Upper half of a network cable's large plug. Millimetres: y from the tip, z from the underside, x from the centreline.
- Cage: 18.35 wide, top z 8.5, to y 52.4; stop notch 10.8 wide to y 4.2; side flaps catch at y 33.8; ahead of y 7.4 stay above z 4.9.
- Head: within 19 wide, z 11.9, y 72.4.
- Lower half: joint z 4.25; screws from below, M2 at x ±6.3, y 56.5, M1.6 at y 30.5.
- Board: 15.4 wide, top z 3.25, held at y 10.8 and 19.5.
- Side release strips: 0.4 x 5.5, but fingers 2 high from y 29.6 to 41.5, x 7.875 to 9.175, stroke 2.4; spring lugs y 59.2 to 59.6, in to x 6.3; stop plates 6.6 high, y 41.5 to 44; springs 2 across, x ±6.9, y 59.6 to 67.6.
- Cable: wrapped shield 9.5 square, y 60 to 67, squeezed 0.3; flange 14 x 9.8, y 68.6 to 70.6.
- Shields; 125 N pull; 50,000 yearly.

The shell must shield, hold threads and carry 125 N from the cable's flange to two shoulders, in walls of about a millimetre. Zinc die casting does this at 50,000 a year; nickel keeps the contact faces clean.

Every pocket opens to the joint, so the die needs no slides. Outer faces have 1° of draft.

The room over the board is 16.25 mm wide. Behind the board it narrows to 13.9 mm, because the flap pockets reach 1.35 mm into each side and still need about 0.9 mm of wall behind them. The stop plates' slots are 4.9 mm long at their working faces, the plate plus its stroke. Lips outside them keep the strips from springing out.

Short feet reach to 0.1 mm above the board. The saddle is cut shallower than the wrapped shield, so closing the screws squeezes it. A boss under the roof takes the M1.6 thread, and the head takes the two M2.

The model, in FreeCAD:

```python
"""QSFP top shell."""

from math import cos, pi, radians, sin, tan
import FreeCAD as App
import Part
from FreeCAD import Vector

M2 = dict(d=2)
M1_6 = dict(d=1.6)
HEAD_SCREW = dict(**M2, x=6.3, y=56.5)
NOSE_SCREW = dict(**M1_6, x=0, y=30.5)  # under the QSFP's label
QSFP = dict(  # SFF-8661 module, SFF-8679 card; the last 12.4 before the head are bare metal for the cage's fingers
    wide=18.35, face=(0, 8.5), nose=7.4, head_y=(52.4, 72.4), head_wide=18.6, head_face=(-1.6, 10),
    card_y=(1.7, 28), card_wide=15.4, seats=(10.8, 19.5), stroke=2.4, screws=(HEAD_SCREW, NOSE_SCREW))
JOINT_Z = 4.25  # the shells meet on the cable's axis
WALL, FLOOR, PARTING = 1.05, 0.85, 0.75
DRAFT_OUT, DRAFT_IN, EDGE_R, SHELL_R, FLOOR_R = 1, 2, 0.4, 0.5, 0.3
PLAY, ROOM = 0.05, 0.2  # a close clearance; and the play, in all, of what slides or lies in a seat
CARD_Z = (2.25, 3.25)
CARD_GAP = 0.3
SEAT_LONG, SEAT_LAP, KEY_LONG, FOOT_LONG = 3.6, 0.7, 1.4, 0.8
BOSS = 3.5
STOP_Y, STOP_WIDE, HOOD_Z = 4.2, 10.8, (4.9, 7)
SHOULDER_Y = STOP_Y + 29.6
CHANNEL_DEEP, LEAD_DEEP, LEAD_LONG = 0.45, 0.35, 1.2
STRIP_T, STRIP_R, ARM_HIGH, FINGER_HIGH = 0.4, 0.4, 5.5, 2
DIP_Y, DIP_DEEP, DIP_ANGLE, CREST_LONG = (33.7, 45), 0.9, 22, 1
PLATE_Y, PLATE_HIGH, PLATE_SLOT = (41.5, 44), 6.6, 0.7
LUG_Y = 59.2
RETURN = dict(d=2, fitted=8, x=6.9)
DIP_RUN = DIP_DEEP / tan(radians(DIP_ANGLE))
FINGER_Y = (DIP_Y[0] - DIP_RUN - CREST_LONG - DIP_DEEP, PLATE_Y[0])
THROAT_WIDE, TAPE_T, TAPE_Y, TAPE_SQUEEZE = 13.9, 0.15, (60, 67), 0.3
FLANGE_Y, FLANGE_WIDE, BOOT_NECK = (68.6, 70.6), 14, 9.8
LEG_D = 4.2
BRAID_T = 0.2
TAPE_WIDE = 2 * (LEG_D + 2 * BRAID_T + TAPE_T)

ORIGIN, X_AXIS, Y_AXIS, Z_AXIS = Vector(0, 0, 0), Vector(1, 0, 0), Vector(0, 1, 0), Vector(0, 0, 1)


def span(pair):
    return pair[1] - pair[0]


def mid(pair):
    return sum(pair) / 2


def about(middle, long):
    return middle - long / 2, middle + long / 2


def both(x, y):
    return [(-x, y), (x, y)] if x else [(0, y)]


def half(high):
    """The top shell's share of a height that lies about the joint."""
    return JOINT_Z, JOINT_Z + high / 2


def straight_block(wide, long, high, r):
    block = Part.makeBox(wide, long, high, Vector(-wide / 2, -long / 2, 0))
    return block.makeFillet(r, [e for e in block.Edges if e.BoundBox.ZLength > high / 2])


def section(reach, y, high, slope, end_r):
    """Half of a drafted block's section, from the Z axis out to its flank, in the plane at y"""
    lean = radians(slope)
    bottom, top, foot = Vector(0, y, 0), Vector(0, y, high), Vector(reach, y, 0)
    if not end_r:
        return Part.Face(Part.makePolygon([bottom, foot, Vector(reach - high * tan(lean), y, high), top, bottom]))
    centre = Vector(reach - (high - end_r) * tan(lean) - end_r / cos(lean), y, high - end_r)
    start, middle, end = [
        centre + Vector(end_r * cos(a), 0, end_r * sin(a)) for a in (lean, (lean + pi / 2) / 2, pi / 2)]
    return Part.Face(Part.Wire([
        Part.makePolygon([top, bottom, foot, start]),
        Part.Arc(start, middle, end).toShape(),
        Part.makeLine(end, top)]))


def drafted_block(wide, long, high, slope, r, end_r):
    """Four extruded flanks, with a revolved quarter in each corner"""
    x, y = wide / 2, long / 2
    cx, cy = x - r, y - r
    right = section(x, -cy, high, slope, end_r).extrude(Vector(0, 2 * cy, 0))
    back = section(y, -cx, high, slope, end_r).extrude(Vector(0, 2 * cx, 0)).rotated(ORIGIN, Z_AXIS, 90)
    parts = [back, right.rotated(ORIGIN, Z_AXIS, 180), back.rotated(ORIGIN, Z_AXIS, 180)]
    corner = section(r, 0, high, slope, end_r).revolve(ORIGIN, Z_AXIS, 90)
    for i, (px, py) in enumerate([(cx, cy), (-cx, cy), (-cx, -cy), (cx, -cy)]):
        parts.append(corner.rotated(ORIGIN, Z_AXIS, 90 * i).translated(Vector(px, py, 0)))
    return right.multiFuse(parts).removeSplitter()


def pad(wide, ys, zs, x=0, slope=DRAFT_IN, r=EDGE_R, end_r=0):
    """A block with round corners that narrows from zs[0] to its end at zs[1]; with x, one on each side."""
    high = abs(span(zs))
    if slope:
        block = drafted_block(wide, span(ys), high, slope, r, end_r)
    else:
        block = straight_block(wide, span(ys), high, r)
    if span(zs) < 0:
        block = block.rotated(ORIGIN, Y_AXIS, 180)
    blocks = [block.translated(Vector(px, py, zs[0])) for px, py in both(x, mid(ys))]
    return blocks[0].fuse(blocks[1]) if x else blocks[0]


def recess(wide, ys, zs, x=0, r=EDGE_R):
    return pad(wide, ys, zs, x, slope=0, r=r)


def room(wide, ys, zs):
    return pad(wide, ys, zs, r=2 * EDGE_R, end_r=FLOOR_R)


def casing(wide, ys, parting, inner, outer):
    """A length of a shell, widest at the die's parting, with the edges of its outer face rounded."""
    return pad(wide, ys, (parting, inner), slope=DRAFT_OUT, r=1.5 * SHELL_R).fuse(
        pad(wide, ys, (parting, outer), slope=DRAFT_OUT, r=1.5 * SHELL_R, end_r=SHELL_R))


def card_seat(plug, roof):
    """The lip at the front wall, and the ledges and feet that hold the card"""
    wall, root, edge = plug["wide"] / 2 - WALL, (plug["wide"] - WALL) / 2, plug["card_wide"] / 2
    ledge, foot = (edge - SEAT_LAP, root), (edge - SEAT_LAP + 3 * PLAY, wall - 3 * PLAY)
    front = plug["nose"] + WALL / 2
    seat = pad(plug["card_wide"], about(front, WALL - 2 * PLAY), (JOINT_Z, CARD_Z[1] + CARD_GAP), slope=0)
    for y in plug["seats"]:
        seat = seat.fuse(pad(span(ledge), about(y, SEAT_LONG), (roof, JOINT_Z), mid(ledge)))
        for foot_y in about(y, KEY_LONG + FOOT_LONG + 6 * PLAY):
            seat = seat.fuse(
                pad(span(foot), about(foot_y, FOOT_LONG), (JOINT_Z, CARD_Z[1] + ROOM / 2), mid(foot), slope=0, r=EDGE_R / 2))
    return seat


p = QSFP
wide, nose, stroke, outer = p["wide"], p["nose"], p["stroke"], p["face"][1]
parting, roof, (head, rear) = outer - PARTING, outer - FLOOR, p["head_y"]
passage, side = 2 * (LEG_D + TAPE_T) + ROOM, wide / 2
channel, flap = side - CHANNEL_DEEP, side - CHANNEL_DEEP - DIP_DEEP

shell = casing(wide, (0, head + 1), parting, JOINT_Z, outer).fuse(
    casing(p["head_wide"], p["head_y"], parting, JOINT_Z, p["head_face"][1])).removeSplitter()

# rooms for the card and the pairs, the nose screw's boss, the saddle that squeezes the braid tape, and the boot's groove
shell = (
    shell
    .cut(room(wide - 2 * WALL, (nose + WALL, p["card_y"][1] + 3 * ROOM), (JOINT_Z, roof)))
    .cut(room(THROAT_WIDE, (p["card_y"][1] - 1, head + WALL), (JOINT_Z, roof)))
    .fuse(pad(BOSS, about(NOSE_SCREW["y"], BOSS), (roof, JOINT_Z), r=BOSS / 2 - ROOM))
    .cut(room(passage, (head - 1, HEAD_SCREW["y"]), (JOINT_Z, roof)))
    .cut(room(passage, (head + 2 * WALL, FLANGE_Y[1]), half(2 * LEG_D)))
    .cut(pad(TAPE_WIDE + ROOM, about(mid(TAPE_Y), span(TAPE_Y) + 2 * ROOM), half(TAPE_WIDE - TAPE_SQUEEZE - PLAY)))
    .cut(pad(FLANGE_WIDE + 2 * ROOM, about(mid(FLANGE_Y), span(FLANGE_Y) + ROOM), half(BOOT_NECK)))
    .cut(pad(BOOT_NECK + ROOM, (mid(FLANGE_Y), rear + 1), half(BOOT_NECK)))
)

# channels for the slider's arms and fingers, and pockets for the cage's flaps and the arms' dips
shell = (
    shell
    .cut(recess(2, (DIP_Y[1], rear + 1), half(ARM_HIGH + ROOM), channel + 1))
    .cut(recess(2, (FINGER_Y[0] - 2 * ROOM, FINGER_Y[1]), half(FINGER_HIGH + ROOM), flap + 1))
    .cut(recess(2, (SHOULDER_Y, DIP_Y[1] + DIP_DEEP + stroke + 2 * ROOM), half(ARM_HIGH + ROOM), flap + 1))
)

# slots for the stop plates: their ends limit the stroke, their outer lips hold the arms in
lip, flare = flap + STRIP_T + 3 * PLAY, PLATE_HIGH / 2 * tan(radians(DRAFT_OUT))
shell = shell.cut(
    pad(PLATE_SLOT + 2 * flare, (PLATE_Y[0] - flare, PLATE_Y[1] + stroke + flare), half(PLATE_HIGH + ROOM),
        lip - PLATE_SLOT / 2, slope=DRAFT_OUT, r=ROOM / 2 + flare))

# a lead on each shoulder, over which a lifted flap slides out
lead = Part.Face(Part.makePolygon([
    Vector(side, SHOULDER_Y - LEAD_LONG, JOINT_Z), Vector(side, SHOULDER_Y + 1, JOINT_Z),
    Vector(side - LEAD_DEEP, SHOULDER_Y + 1, JOINT_Z), Vector(side - LEAD_DEEP, SHOULDER_Y, JOINT_Z),
    Vector(side, SHOULDER_Y - LEAD_LONG, JOINT_Z),
])).extrude(Vector(0, 0, span(half(ARM_HIGH + ROOM))))
shell = shell.cut(lead).cut(lead.mirror(ORIGIN, X_AXIS))

# spring pockets, and slots for the lugs
seat = RETURN["d"] + 1.5 * ROOM
shell = (
    shell
    .cut(recess(seat, (LUG_Y - 1.5 * ROOM, LUG_Y + STRIP_T + RETURN["fitted"]), half(seat), RETURN["x"], r=EDGE_R / 2))
    .cut(recess(3, (LUG_Y - STRIP_R - ROOM, LUG_Y + STRIP_T + stroke + 2 * ROOM), half(seat), channel, r=EDGE_R / 2))
)

# the hood clears the host's connector; its notch is the stop face
shell = (
    shell
    .cut(recess(wide + 2, (-1, nose), (JOINT_Z, HOOD_Z[0])))
    .cut(room(wide - 2 * WALL, (-1, nose), HOOD_Z))
    .cut(recess(STOP_WIDE, (-1, STOP_Y), (HOOD_Z[1], outer)))
)

shell = shell.fuse(card_seat(p, roof))

# the screws' holes
for s in p["screws"]:
    for x, y in both(s["x"], s["y"]):
        shell = shell.cut(Part.makeCylinder(s["d"] / 2, p["head_face"][1] + 1, Vector(x, y, 0)))

result = shell.removeSplitter()
Part.show(result)
```
